We need the back of a pipetting instrument's housing. It closes the column, lets heat out, holds the power inlet and switch, and steadies the housing, which is otherwise fixed to the frame only at its foot.

Heights are from the base, x from the middle. The housing's back is 200 mm wide and 438 mm high, with 15 mm flanges at both sides. They have M3 nuts at x ±91.5, heights 25, 220 and 415. The frame's bridge has M3 threads in the same plane at (±40, 326).

Inside, the controller sits at heights 53.5 to 163.5 and the lift motor at 332 to 418, both about the middle. The supply gives at most 60 W. Fingers must stay out.

The inlet has an 8 mm threaded neck and goes at (-25, 22). The snap-in switch has a body of 19.2 x 12.9 mm and goes at (20, 22). The room is at 15 to 35 °C, and users wipe the panel with 70% ethanol. Plan for 300 a year.

Everything it meets lies in one plane, so the panel is a flat sheet: 1.2 mm steel DC01, laser cut and powder coated. At 196 x 437 mm it stays 2 mm inside the housing's edge at each side.

Six screws go into the housing's flanges and two into the bridge, so the panel ties the upper housing to the frame. Because it joins two separately built parts, its holes are 4 mm for M3 screws, which allows about 0.4 mm of error in any direction once coated.

Heat leaves through two groups of ten slots, each 48 x 3 mm. The lower group, around height 110, is behind the controller; the upper, around 380, is behind the lift motor. Each group opens about 1,400 mm². At 3 mm wide, the slots keep fingers out.

The switch's opening is 19.4 x 13.1 mm, 0.2 mm over its body, because the coat takes about 0.14 mm of that. The inlet's hole is 8.3 mm for the same reason.

CAD program (CadQuery, mm):

```python
"""Rear panel."""

import cadquery as cq

SIDES = (-1, 1)


def pairs(x, *others):
    return [(side * x, other) for side in SIDES for other in others]


FOOT_H = 18
BASE_T = 12
BASE_TOP = FOOT_H + BASE_T
WIDTH = 200
HEIGHT = 438
SHEET = 1.2
NUT_X = WIDTH / 2 - 8.5
REAR_NUTS = pairs(NUT_X, 25, 220, 415)
FACE_HIGH_X = 40
JACK_X = -25
SWITCH_X = 20
INLET_H = 22
PANEL_HOLE = 4
PLINTH_H = 36
SPIGOT_H = 2
SILL_H = PLINTH_H - SPIGOT_H
SILL_TOP = BASE_TOP + SILL_H
UPRIGHT_H = 286
BRIDGE_Z = SILL_TOP + UPRIGHT_H
BRIDGE_T = 12
BRIDGE_EDGE_SCREWS = pairs(FACE_HIGH_X, BRIDGE_Z + BRIDGE_T / 2 - BASE_TOP)
VENTS = pairs(30, *(y + dy for y in (110, 380) for dy in (-20, -10, 0, 10, 20)))

panel = (
    cq.Workplane("XY")
    .center(0, HEIGHT / 2)
    .rect(WIDTH - 4, HEIGHT - 1)
    .extrude(SHEET)
    .edges("|Z")
    .fillet(2)
    .faces(">Z")
    .workplane(origin=(0, 0, 0))
    .pushPoints(REAR_NUTS + BRIDGE_EDGE_SCREWS)
    .hole(PANEL_HOLE)
    .pushPoints(VENTS)
    .slot2D(48, 3)
    .cutThruAll()
    .pushPoints([(JACK_X, INLET_H)])
    .hole(2 * 4.15)
    .pushPoints([(SWITCH_X, INLET_H)])
    .rect(19.4, 13.1)  # 0.2 for the coat
    .cutThruAll()
)

result = panel
```
